Two halves of a bicycle's seat-tube clamp are joined by this upright pin, on which one half swings about 105° during fitting and then stays put under 5 kN across the pin. Measured from the middle of the fork, the cheeks begin 4 mm above and below and have a 3.5 mm hole, open a little over 8 mm up and closed by a floor 9.1 mm down; between them sits a 7.8 mm tongue with a 3.6 mm hole. The pin must not work out on rough roads or rust in salt water, and 100,000 are fitted a year in aluminium cheeks.

The load shears the pin at both faces of the tongue. At 3.48 mm diameter that is 5000 / (2 × 9.5) = 263 MPa, so I use hard-drawn 316 stainless wire of at least 1,000 MPa tensile strength; in shear that holds about 600 MPa, over twice the 263 MPa. Hardened 420 would carry the load too, but it pits and rusts in salt water. The pin is cold-formed and then ground where the tongue turns, and never annealed, as that would take away the strength the drawing gave it.

The pin is 16.5 mm long. With its top 8 mm above the fork's middle it ends 0.6 mm short of the floor, so it never bottoms before it is home. Only the last 2.6 mm to enter is knurled, to 3.58 mm, and bites into the upper cheek's 3.5 mm hole. The knurl ends 5.4 mm above the middle, well clear of the tongue, so the band stays free. Both ends have a 0.5 mm lead, and no head or clip is needed.

CAD program (OpenSCAD, mm):

```openscad
// Hinge pin, of hard-drawn 316 stainless wire, drawn upside down: Z = 0 is its knurled top end, and the fork's middle lies at Z = 8.

$fn = 96;

HINGE_PIN_D = 3.48;
HINGE_PIN_L = 16.5;
HINGE_KNURL_D = 3.58;
KNURL_L = 2.6;
PIN_STEP = 0.3;
PIN_LEAD = 0.5;

// The corners of a pin's knurled end, from its face at z up to the shank.
function knurled_end(knurl, shank, z) = [
    [0, z],
    [knurl / 2 - PIN_LEAD / 2, z],
    [knurl / 2, z + PIN_LEAD],
    [knurl / 2, z + KNURL_L],
    [shank / 2, z + KNURL_L + PIN_STEP]
];

function hinge_pin_corners(shank) = concat(
    knurled_end(HINGE_KNURL_D, shank, 0),
    [
        [shank / 2, HINGE_PIN_L - PIN_LEAD],
        [shank / 2 - PIN_LEAD / 2, HINGE_PIN_L],
        [0, HINGE_PIN_L]
    ]
);

rotate_extrude()
    polygon(hinge_pin_corners(HINGE_PIN_D));
```
